Three hundred sealing machines a year each need one blade that chops 78 mm wide foil against a fixed straight edge, driven 8 mm down by a solenoid of about 8 N. With x from the middle and heights from that fixed edge, the foil runs in a channel up to height 2, through a slit 86 mm wide in the fixed blade, itself 96 mm wide; this part slides on the fixed blade's front face, held there by two springs of 2.5 N, on guide pins of 5 mm diameter at (±30, 19), which should also end its stroke. The solenoid's rod ends in a hexagon, 11 mm across flats and 3 mm thick, with its underside at height 50 at rest and a 7 mm neck above it; the blade must be free to lie flat on its partner and come off forward.

A solenoid this weak can't cut 78 mm of foil at one blow, so the edge is raked: it rises from 3 to 7 mm across the blade's 92 mm and cuts at one point at a time. At rest it clears the foil's channel by 1 mm. After 8 mm even its high end is 1 mm past the fixed edge.

The blade is 6 mm wider than the slit, so its ends always ride on the fixed blade. The 45° bevel is on the front, which puts the edge in the sliding plane.

Two upright slots, 5.3 mm wide and 13 mm long, guide it on the 5 mm pins and stop it after 8 mm. A T-slot, open to front and back, takes the hexagon, so the springs decide how the blade lies.

I cut it by laser from 3 mm 420 stainless, which hardens to 52 HRC, then grind both faces to 2.8 mm and the bevel last.

The model, in build123d:

```python
"""Moving blade."""

from build123d import *

CUT_STROKE = 8
BLADE_T = 2.8
BLADE_W, BLADE_H, BLADE_LOW, BLADE_HIGH, BEVEL = 92, 40, 3, 7, 45
BLADE_PINS = [(-30, 19), (30, 19)]
TONGUE_W, TONGUE_H, TEE_Z, TEE_FLATS, TEE_T, NECK_D, NECK_L = 26, 59, 50, 11, 3, 7, 12
LOW = (Align.CENTER, Align.CENTER, Align.MIN)
BLADE_EDGE = [(-BLADE_W / 2, BLADE_LOW), (BLADE_W / 2, BLADE_HIGH)]

edge = Vector(*BLADE_EDGE[1]) - Vector(*BLADE_EDGE[0])
with BuildPart() as blade:
    with BuildSketch():
        Polygon(*BLADE_EDGE, (BLADE_W / 2, BLADE_H - 4), (TONGUE_W / 2, BLADE_H), (TONGUE_W / 2, TONGUE_H),
                (-TONGUE_W / 2, TONGUE_H), (-TONGUE_W / 2, BLADE_H), (-BLADE_W / 2, BLADE_H - 4), align=None)
        with Locations((0, TEE_Z + TEE_T)):
            Rectangle(TEE_FLATS + 0.15, TEE_T + 0.3, align=(Align.CENTER, Align.MAX), mode=Mode.SUBTRACT)
            Rectangle(NECK_D + 0.4, NECK_L, align=(Align.CENTER, Align.MIN), mode=Mode.SUBTRACT)
        with Locations(*[(x, y + CUT_STROKE / 2) for x, y in BLADE_PINS]):
            SlotCenterToCenter(CUT_STROKE - 0.3, 5.3, rotation=90, mode=Mode.SUBTRACT)
    extrude(amount=BLADE_T)
    with Locations(Plane(BLADE_EDGE[0], x_dir=edge).location * Rot(X=BEVEL)):
        Box(3 * BLADE_W, 20, 20, align=LOW, mode=Mode.SUBTRACT)

result = blade.part
```
